Lower half of the cover round a drill's belts and pulleys. Positions are from the column's axis.

- A hinged lid meets its rim. The outline there is 156 x 460 mm with 16 mm corners, centred 22 mm forward. Two 50 mm hinges sit on the left edge, 148 mm forward and 109 mm behind.
- The rim is 31 mm above the tray's underside.
- The head below has four M6 holes, 28 mm to each side, 134 mm forward and 22 mm behind.
- Through the floor pass a 56 mm boss 157 mm forward, a 25 mm collar 24 mm right and 46 mm forward, and a 15 mm motor shaft 131 mm behind, which slides 15 mm forward and 12 mm back. The motor's 122 mm body ends 3 mm below.
- Cable grommets for 25 mm holes sit 218 mm forward, and 50 mm left, 28 mm behind.
- M4 screws hold three cable clamps: one 48 mm left, 223 mm forward, and two 51 mm left, 105 and 22 mm forward.
- The lid's safety switch sits in a box on the floor, held by two 3.5 mm tapping screws 49 and 31 mm left, 66 mm forward. An M4 earth screw, 61.5 mm left and 41 mm forward, has its head in this box and its cable lug under the floor.
- Workshop dust.
- 5,000 a year.

A shallow pan with many holes suits press tools at 5,000 a year. DC01 draws well, and 0.8 mm sheet is stiff once drawn into a pan. The pan is drawn, restruck, trimmed and pierced, then powder coated after the hinges are spot welded in. The underside is masked 10 mm across round the earth screw's hole, so that the lug meets bare steel.

The walls lean 5 degrees and meet the floor in a 6.5 mm radius, so that the 31 mm draw does not tear. A 2 mm flange stays at the rim for the lid to close over. Two notches, 52 mm long, let the hinges through it.

Holes clear what moves or varies: 59 mm round the 56 mm boss, and 32 mm round the collar. The four screw holes are 6.6 mm. The motor's opening is 60 mm across, centred 130 mm behind, and a collar raised 2.4 mm stiffens its edge. The sliding shaft clears it by more than 8 mm. It has no shutter, so the motor's body has to cover it: wherever the motor slides, the body reaches at least 17 mm past the edge, and the 3 mm between body and floor is too narrow for a finger. A 100 mm opening centred 114 mm behind would leave a gap in front of the motor, 6 mm with the motor 131 mm behind and 18 mm with it fully back, where a finger gets through to the belt.

The model, in build123d:

```python
"""Belt tray. The origin is the middle of the rim's outline, 22 mm forward of the column's axis; x is right, y back, z up. The places listed below are from the column's axis."""

import math
from build123d import *

HEIGHT = 1500
COLUMN_D = 60
THROAT = 127
SPINDLE_Y = -(THROAT + COLUMN_D / 2)
M4_CLEAR = 4.5
TOP_BOSS_D = 56
PIVOT_AT = (24, -46)
SHEET, RIM_Z, COVER_W, COVER_L, COVER_Y, COVER_R, COVER_DRAFT = 0.8, 1444, 156, 460, -22, 16, 5
TRAY_DEPTH = 31
TRAY_FLANGE = 2
PAN_RADIUS = 6.5
RIM_RADIUS = 2
EMBOSS_H = 4
EMBOSS_SLOPE = 45
LID_DEPTH = HEIGHT - EMBOSS_H - RIM_Z
TRAY_SCREWS = [(x, y) for x in (-28, 28) for y in (-134, 22)]
MOTOR_HOLE_D, MOTOR_HOLE_Y, MOTOR_COLLAR_H = 60, 130, 2.4  # the motor's body covers the hole wherever it slides
GROMMET_D = 25
GROMMETS = ((0, -218), (-50, 28))
SPARE_HOLE = (12, (-16, -94))
CLAMPS_AT = ((-48, -223), (-51, -105), (-51, -22))
HINGE_X = -79.25
HINGE_YS = (-148, 109)
HINGE_L = 50
HINGE_NOTCH = (16, HINGE_L + 2, 8)
INTERLOCK_X = -61.5
MICRO_Y = -50
INTERLOCK_SCREW_XS = (12.5, 30.5)
INTERLOCK_SCREW_Y = -16
INTERLOCK_SCREWS = [(INTERLOCK_X + x, MICRO_Y + INTERLOCK_SCREW_Y) for x in INTERLOCK_SCREW_XS]
TRAY_STUD = (INTERLOCK_X, MICRO_Y + 9)  # the tray's earth screw, whose head lies in the lid switch's box
TRAY_HOLES = [(TOP_BOSS_D + 3, (0, SPINDLE_Y)), (32, PIVOT_AT), (MOTOR_HOLE_D, (0, MOTOR_HOLE_Y)), SPARE_HOLE, (M4_CLEAR, TRAY_STUD),
              *[(d, at) for d, places in ((M4_CLEAR, CLAMPS_AT), (GROMMET_D, GROMMETS), (6.6, TRAY_SCREWS), (2.7, INTERLOCK_SCREWS)) for at in places]]
CUT = Mode.SUBTRACT


def tan(degrees):
    return math.tan(math.radians(degrees))


def outline(points, plane=Plane.XZ):
    """A closed outline through (u, v) or (u, v, corner radius); on XZ it is a half section to revolve."""
    with BuildSketch() as sketch:
        Polygon(*[p[:2] for p in points], align=None)
        for u, v, radius in (p for p in points if len(p) == 3):
            fillet(sketch.vertices().sort_by_distance((u, v, 0))[0], radius)
    face = sketch.face()
    return plane * (face if face.normal_at().Z > 0 else -face)


def turned(points):
    """What a half section encloses as it turns about z."""
    return Solid.revolve(outline(points), 360, Axis.Z)


def level(builder, z):
    """The flat faces at a height, largest first."""
    return builder.faces().filter_by(Axis.Z).filter_by_position(Axis.Z, z - 0.01, z + 0.01).sort_by(SortBy.AREA, reverse=True)


def block(xs, ys, zs, mode=Mode.ADD, radius=0):
    """A block between two x, two y and two z, with its edges rounded if a radius is given."""
    spans = [sorted(pair) for pair in (xs, ys, zs)]
    solid = Solid.make_box(*[high - low for low, high in spans], Plane(tuple(low for low, _ in spans)))
    add(solid.fillet(radius, solid.edges()) if radius else solid, mode=mode)


def drafted(w, l, radius, height, draft, plane=Plane.XY):
    """A rounded rectangle on a plane, narrowing by the draft over its height."""
    less = abs(height) * tan(draft)
    with BuildPart() as body:
        for rise, inset in ((0, 0), (height, less)):
            with BuildSketch(plane.offset(rise)):
                RectangleRounded(w - 2 * inset, l - 2 * inset, radius - inset)
        loft(ruled=True)
    return body.part


def pan_body(height, inset):
    """Walls and floor of a half of the cover, whose rim is on z = 0, or what lies so far within them."""
    with BuildPart() as body:
        add(drafted(COVER_W - 2 * inset, COVER_L - 2 * inset, COVER_R - inset, height - math.copysign(inset, height), COVER_DRAFT))
        fillet(body.edges().group_by(Axis.Z)[-1 if height > 0 else 0], PAN_RADIUS - inset)
    return body.part


def tray_skin(inset):
    """What lies within the tray's outer face, or so far under it."""
    floor, foot = inset - TRAY_DEPTH, MOTOR_HOLE_D / 2 + MOTOR_COLLAR_H + RIM_RADIUS + inset * tan(EMBOSS_SLOPE / 2)
    with BuildPart() as skin:
        add(pan_body(-TRAY_DEPTH, inset))
        block((-COVER_W, COVER_W), (-COVER_L, COVER_L), (inset - SHEET, 10))
        fillet(level(skin, inset - SHEET)[0].inner_wires()[0].edges(), RIM_RADIUS - SHEET + inset)
        with Locations((0, MOTOR_HOLE_Y - COVER_Y, floor)):  # collar round the motor's hole
            add(turned([(0, -1), (foot + 3, -1), (foot + 3, 0), (foot, 0, RIM_RADIUS + SHEET - inset), (foot - MOTOR_COLLAR_H, MOTOR_COLLAR_H, RIM_RADIUS + inset), (0, MOTOR_COLLAR_H)]), mode=CUT)
    return skin.part


def pan(skin, flange):
    """A drawn pan with its rim trimmed."""
    with BuildPart() as drawn:
        add(skin(0))
        add(skin(SHEET), mode=CUT)
        with BuildSketch():
            RectangleRounded(COVER_W + 2 * flange, COVER_L + 2 * flange, COVER_R + flange)
        extrude(amount=LID_DEPTH + 2 * EMBOSS_H, both=True, mode=Mode.INTERSECT)
        with Locations(*[(HINGE_X, y - COVER_Y, 0) for y in HINGE_YS]):  # the hinges pass through the rim
            Box(*HINGE_NOTCH, mode=CUT)
    return drawn.part


with BuildPart() as tray:
    add(pan(tray_skin, TRAY_FLANGE))
    with BuildSketch(Plane((0, -COVER_Y, -TRAY_DEPTH))):
        for d, at in TRAY_HOLES:
            with Locations(at):
                Circle(d / 2)
    extrude(amount=2 * MOTOR_COLLAR_H, mode=CUT)

result = tray.part
```
